- Lower half of a drone's slide-in battery case, with what the hand pulls and what the latch holds.
- Datum: bay floor z 0, centre plane x 0, y rearward from the case's front; mm.
- Bay: 35.4 wide, front wall at y -0.1, mouth at y 72; the case slides out rearward.
- Lid: meets the tray at z 10.5; outside 35 wide, wall 1.0.
- Two cells, each 32 x 66 x 8, stacked from y 8.5 to 74.5. A guard board stands across at y 6 to 7.
- Latch: sprung up through the floor, 8 wide, front face at y 59.6, top at z 0.95, pressed up there with 3.6 N; it turns on a pin at y 69.5, z -2.4, and gives way downward when the case is pushed in.
- Sill keys at x ±8 to 13, from y 77.5 to 79.2, rise to z 0.85.
- Load: an 87 g battery at five times its weight, 4.3 N.
- Knocks in a bag, 0 to 40 °C; 100,000 a year.

Sliding, latching and pulling all fall to this half, so the mould should give them without assembly. PC-ABS takes the knocks and lets the rim be welded to the lid, which keeps owners away from the cells. Two flat rims would melt unevenly under ultrasound and hold poorly, so the lid must get an energy director before the moulds are made, and its designer is asked for one: a ridge along the middle of the lid's rim, 0.3 mm high with a 60° tip. This rim stays flat to meet it, as the guard board's socket lies 0.05 mm above it at the front.

The floor's underside is at z 1.0, above the sill keys. Two runners, 1 mm wide, reach down to 0.05 mm above the bay floor and have sloping front ends to ride in. The catch is 12 mm wide: a ramp in front pushes the latch down, and the rear face stops 0.35 mm ahead of it, with 0.85 mm of overlap in height. That face leans 17°, so a 4.3 N pull also presses the latch down with about 1.3 N, friction aside. It meets the latch 9.75 mm ahead of the pin and 2.93 mm above it, though, so the two moments cancel: 1.29 x 9.75 and 4.3 x 2.93 are both 12.6 N mm. The latch's spring presses up with 3.6 N, but the hold should still be tested at 4.3 N.

Walls are 1.0 mm, leaving 33 mm inside for the 32 mm cells. The tongues that locate the lid stand only ahead of and behind the cells, as there is no room beside them. They run into the end walls and rise 0.1 mm inside the lid's walls, so they hold it both sideways and lengthwise. If they stopped 1 mm short of the end walls, it could slip 0.8 mm forward or 0.9 mm back, which would leave its ends as little as 0.1 mm of the 1.0 mm rim. At the rear a 20 mm wide grip has a lip 2 mm deep for a fingertip.

The model, in CadQuery:

```python
"""Battery tray, in the drone's coordinates: the case's front is at y -27 and the bay floor at z 13.6."""

import math
import cadquery as cq

SHELL_WALL = 1.2
THIN = 0.9
DRAFT, CORE_DRAFT = 0.75, 0.65  # degrees
FLOOR_TOP = 13.6
PACK_HALF, PACK_FRONT, PACK_UNDER, PACK_TOP = 17.5, -27, 14.6, 33.6
PACK_SPLIT = (PACK_UNDER + PACK_TOP) / 2
PACK_PLAN = [(PACK_HALF, PACK_FRONT, 1.5), (PACK_HALF, 50.9, 1.5), (0, 53.4, 100)]
PACK_WALL = 1.0
GRIP_HALF, GRIP_END, GRIP_LIP = 10, 57.5, 2
CELL, CELL_Y = (32, 66, 8), 14.5  # the case leaves the two cells 1 to swell
GUARD_Y = -21
CATCH_Y = 32.6
CATCH_GAP = 0.35


def slope(degrees):
    return math.tan(math.radians(degrees))


def pack_plan(inset=0.0):
    """The case's outline with its rounded corners, moved inward by inset."""
    (half, front, corner), (_, side, _), (_, peak, bow) = PACK_PLAN
    lean = math.atan2(peak - side, half)
    half, front, peak = half - inset, front + inset, peak - inset / math.cos(lean)
    side = peak - half * math.tan(lean)
    return (
        cq.Sketch()
        .polygon([(-half, front), (half, front), (half, side), (0, peak), (-half, side), (-half, front)])
        .vertices("<X or >X")
        .fillet(corner - inset)
        .reset()
        .vertices(">Y")
        .fillet(bow - inset)
        .reset()
    )


def pack_half(wall=0.0):
    """The lower half of the case, narrowing downward, moved inward by wall."""
    height = PACK_SPLIT - PACK_UNDER
    return (
        cq.Workplane("XY", origin=(0, 0, PACK_SPLIT + wall))
        .placeSketch(
            pack_plan(wall),
            pack_plan(wall + height * slope(0.6)).moved(cq.Location(cq.Vector(0, 0, -height))),
        )
        .loft(ruled=True)
    )


def block(x0, x1, y0, y1, z0, z1, draft=0.0, radius=0):
    """A box from z0 to z1, narrowing by draft."""
    outline = cq.Sketch().rect(x1 - x0, y1 - y0)
    if radius:
        outline = outline.vertices().fillet(radius).reset()
    return (
        cq.Workplane("XY", origin=((x0 + x1) / 2, (y0 + y1) / 2, z0))
        .placeSketch(outline)
        .extrude(z1 - z0, taper=draft)
    )


tray = pack_half().cut(pack_half(PACK_WALL))

runner = FLOOR_TOP + 0.05
rail = (
    cq.Workplane("YZ", origin=(14.5, 0, 0))
    .polyline([(PACK_FRONT + 1, PACK_UNDER + 0.1), (PACK_FRONT + 3, runner), (50, runner), (50, PACK_UNDER + 0.1)])
    .close()
    .extrude(1)
)
tray = tray.union(rail).union(rail.mirror("YZ"))

catch = CATCH_Y - CATCH_GAP
tray = tray.union(
    cq.Workplane("YZ")
    .polyline([
        (catch - 2.3, PACK_UNDER + 0.1),
        (catch - 1.1, runner + 0.05),
        (catch, runner + 0.05),
        (catch + 0.3, PACK_UNDER + 0.1),
    ])
    .close()
    .extrude(6, both=True)
)

# the grip, with a lip for a finger to hook behind
grip = block(-GRIP_HALF, GRIP_HALF, 51.3, GRIP_END, PACK_SPLIT, PACK_SPLIT - SHELL_WALL, DRAFT, 0.5)
lip = block(-GRIP_HALF, GRIP_HALF, GRIP_END - SHELL_WALL, GRIP_END, PACK_SPLIT, PACK_SPLIT - SHELL_WALL - GRIP_LIP, DRAFT, 0.5)
tray = tray.union(grip.cut(pack_half(THIN / 2))).union(lip)

# tongues that locate the lid sideways and lengthwise: they grow out of the end walls, and above the rim they stay 0.1 inside the lid's walls
lid_walls = block(-PACK_HALF, PACK_HALF, PACK_FRONT, GRIP_END, PACK_SPLIT, PACK_TOP).cut(
    cq.Workplane("XY", origin=(0, 0, PACK_SPLIT - 1))
    .placeSketch(pack_plan(PACK_WALL + 0.1))
    .extrude(PACK_TOP - PACK_SPLIT + 2)
)
for y0, y1 in ((PACK_FRONT + 0.7, GUARD_Y - 0.1), (CELL_Y + CELL[1] / 2 + 0.3, 50.5)):
    tongue = block(PACK_HALF - 2.3, PACK_HALF - 0.6, y0, y1, PACK_UNDER + 0.5, PACK_SPLIT + 1.5, CORE_DRAFT).cut(lid_walls)
    tray = tray.union(tongue).union(tongue.mirror("YZ"))

result = tray
```
